- Front bulkhead of an electric motor nacelle on a survey aircraft's wing. Datum: motor axis.
- In front: a metal motor carrier with M3 clearance holes on a 37 square. Four screw heads, 5.5 in diameter and 3 high, stand out of its rear face, 12.5 to each side and 9.5 above and below the axis.
- Behind: two tie plates with tabs 3 thick, 12 high and 2.8 long, 21.5 to each side, level with the axis.
- The nacelle's front face is 62 wide and 60 high, with rounded corners and a recess 47 square and 3 deep.
- The motor's leads, with a plug of 20 × 8, must pass below the axis into a duct 22 wide that reaches 21 down. Cooling air takes the same way.
- Loads: thrust 28 N forward, torque 0.75 N m, 9 N of motor weight at 3.8 g.
- 4,000 a year.

Thrust pulls this plate off the nacelle, so the load must go straight from the motor's screws to the tie plates. Plywood, 3 thick, glues to both the ties and the foam, and pronged nuts bite into it. A laser cuts every opening in one pass.

The plate is 58 square with 16 corner radii, just inside the nacelle's outline. Four 4.2 holes take nuts pressed in from behind, so thrust pulls them tighter; their flanges lie in the nacelle's recess. About 6 of wood remains outside each hole.

A 33 opening in the middle clears the screw heads, which are as high as the plate is thick. The carrier can therefore lie flat. Below, the opening runs into a 22 × 12 notch that passes the plug.

The tie slots are 3.2 × 12.2. Torque loads them with 0.75 / 0.043 = 17 N each.

CAD program (FreeCAD, mm):

```python
"""Firewall."""

import FreeCAD as App
import Part
from FreeCAD import Vector

PLY = 3
DUCT_WIDTH = 22
DUCT_FLOOR = -19
MOTOR_Z = 2
FIREWALL, MOUNT_SQUARE = (58, 16), 37
TIE_Y = 21.5
TIE_TAB = 12
NUT_BARREL = 4.2


def rounded_plate(width, depth, radius, y_min):
    """Plate centred on x, with its upright edges rounded."""
    plate = Part.makeBox(width, depth, PLY, Vector(-width / 2, y_min, 0))
    upright = [e for e in plate.Edges if abs(e.Length - PLY) < 1e-6]
    return plate.makeFillet(radius, upright)


size, corner = FIREWALL
wall = rounded_plate(size, size, corner, -size / 2)

cuts = [
    Part.makeCylinder(16.5, PLY),
    rounded_plate(DUCT_WIDTH, 12, 2, DUCT_FLOOR - MOTOR_Z),
]
tie_width, tie_length = PLY + 0.2, TIE_TAB + 0.2
for x in (-TIE_Y, TIE_Y):
    cuts.append(Part.makeBox(tie_width, tie_length, PLY,
                             Vector(x - tie_width / 2, -tie_length / 2, 0)))
for x in (-MOUNT_SQUARE / 2, MOUNT_SQUARE / 2):
    for y in (-MOUNT_SQUARE / 2, MOUNT_SQUARE / 2):
        cuts.append(Part.makeCylinder(NUT_BARREL / 2, PLY, Vector(x, y, 0)))

for tool in cuts:
    wall = wall.cut(tool)

result = wall.removeSplitter()
Part.show(result)
```
